A holder with eight cells, 107 g in all, stands on edge on a small rover's deck and must stay there while driving, yet come out by a firm pull without tools. With the datum on the deck under the holder's middle (mm, x forward, y left), the holder is 53 × 24 × 50 high with 1.5 thick end walls, open along its sides beyond y ±9.1 between them, where the cells bulge out to y ±11.3 from z 3 up, and the deck's left edge, 5 thick, ends at y 14.2. That edge has 2 mm pilots at x ±20.5, z −2.5, in pockets 11.4 wide and 2 deep that go 4.5 deep between |x| 14.8 and 24.5; a wheel turns at y 16.5, a circuit board with screw heads up to z 7.1 comes within 0.5 of the holder's right side, and 50 sets are built a year.

The board leaves no room for a foot on the right, so the clamp stands on two legs at the left and its collar passes above the board. The collar is 10 mm high, from z 19.4 to 29.4, around the holder's centre of mass at about z 25.

A rib in the middle of each end wall springs that wall out by 0.2 mm, and four more ribs centre the holder. The grip is estimated at 8 N, to be tested. The loaded holder weighs 1.05 N.

The legs are 11 mm wide and mostly 2.5 thick. Where they meet the deck they thicken inward to 4.5 mm, in the open side of the holder. Each takes a 2.5 × 12 screw with its head sunk 1 mm, so it stands 0.6 mm proud and clears the wheel by 1.7 mm.

It is PLA, printed collar down with the legs rising.

The part in FreeCAD (millimetres):

```python
"""Battery clamp. Collar round the cell holder, on two legs. Origin: on the deck, under the middle of the holder."""

import FreeCAD as App
import Part
from FreeCAD import Vector

PLAY = 0.2  # a side, between a print and what slides into it
LEAD_IN = 0.4
CRUSH_RIB_D = 1.6
DECK_T = 5
HOLDER_L = 53
HOLDER_W = 24
HOLDER_END = 1.5
CLAMP_WALL, CLAMP_H, CLAMP_TOP, CLAMP_LEG_W, CLAMP_LEG_X = 2, 10, 29.4, 11, 20.5
HEEL_X, HEEL_T, LEG_RIB = 24.3, 4.5, 0.5  # each leg is thickened on its inner side, between the holder's end walls
CLAMP_GRIP = 0.2  # a rib in the middle of each end wall springs it out by so much; four more centre the holder
CLAMP_CLEAR = 2.8
CLAMP_HEAD_D, CLAMP_SINK = 5, 1  # the heads are sunk, away from the wheel


def block(x0, x1, y0, y1, z0, z1):
    """A box from corner to corner."""
    return Part.makeBox(x1 - x0, y1 - y0, z1 - z0, Vector(x0, y0, z0))


def crush_rib(length):
    """A round rib along z, mostly sunk in its wall, with a tapered nose."""
    rib = Part.makeCylinder(CRUSH_RIB_D / 2, length - 1)
    nose = Part.makeCone(CRUSH_RIB_D / 2, CRUSH_RIB_D / 4 - 0.1, 1, Vector(0, 0, length - 1))
    return rib.fuse(nose)


length, width = HOLDER_L + 2 * PLAY, HOLDER_W + 2 * PLAY
inner, heel = width / 2, width / 2 + CLAMP_WALL - HEEL_T
bottom = CLAMP_TOP - CLAMP_H

# Collar, with a lead-in round the top of its opening
outer_x, outer_y = length / 2 + CLAMP_WALL, width / 2 + CLAMP_WALL
collar = block(-outer_x, outer_x, -outer_y, outer_y, bottom, CLAMP_TOP)
collar = collar.cut(block(-length / 2, length / 2, -inner, inner, bottom - 1, CLAMP_TOP + 1))
rim = [
    e
    for e in collar.Edges
    if e.BoundBox.ZMin > CLAMP_TOP - 0.01
    and abs(e.CenterOfMass.x) < length / 2 + 0.01
    and abs(e.CenterOfMass.y) < inner + 0.01
]
collar = collar.makeChamfer(LEAD_IN, rim)

# Legs and their heels
parts = []
for end in (-1, 1):
    x = end * CLAMP_LEG_X
    parts.append(block(x - CLAMP_LEG_W / 2, x + CLAMP_LEG_W / 2, inner, inner + CLAMP_WALL, -DECK_T, bottom))
    profile = [
        (inner, -DECK_T),
        (inner, CLAMP_TOP - 2),
        (inner - LEG_RIB, CLAMP_TOP - 5),
        (inner - LEG_RIB, 4.5),
        (heel, 1.5),
        (heel, -DECK_T),
        (inner, -DECK_T),
    ]
    face = Part.Face(Part.makePolygon([Vector(end * HEEL_X, y, z) for y, z in profile]))
    parts.append(face.extrude(Vector(end * (CLAMP_LEG_X - CLAMP_LEG_W / 2 - HEEL_X), 0, 0)))

# Crush ribs; the seam of each lies inside the wall
rib = crush_rib(CLAMP_H - LEAD_IN)
end_rib = rib.translated(Vector((HOLDER_L - 2 * CLAMP_GRIP + CRUSH_RIB_D) / 2, 0, bottom))
parts += [end_rib, end_rib.rotated(Vector(0, 0, 0), Vector(0, 0, 1), 180)]
for x in (-(HOLDER_L - HOLDER_END) / 2, (HOLDER_L - HOLDER_END) / 2):
    for y in (-(HOLDER_W + CRUSH_RIB_D) / 2, (HOLDER_W + CRUSH_RIB_D) / 2):
        parts.append(rib.translated(Vector(x, y, bottom)))

clamp = collar.multiFuse(parts).removeSplitter()

# Screw holes, and slots for the heads that are open at the bottom
head_r = CLAMP_HEAD_D / 2 + PLAY
outside = inner + CLAMP_WALL
screw_z = -DECK_T / 2
for x in (-CLAMP_LEG_X, CLAMP_LEG_X):
    clamp = clamp.cut(Part.makeCylinder(CLAMP_CLEAR / 2, HEEL_T, Vector(x, heel, screw_z), Vector(0, 1, 0)))
    left, right = Vector(x - head_r, outside, screw_z), Vector(x + head_r, outside, screw_z)
    arc = Part.Arc(left, Vector(x, outside, screw_z + head_r), right).toShape()
    sides = Part.makePolygon([
        right,
        Vector(x + head_r, outside, -2 * DECK_T),
        Vector(x - head_r, outside, -2 * DECK_T),
        left,
    ])
    slot = Part.Face(Part.Wire([arc] + sides.Edges))
    clamp = clamp.cut(slot.extrude(Vector(0, -CLAMP_SINK, 0)))

result = clamp.removeSplitter()
Part.show(result)
```
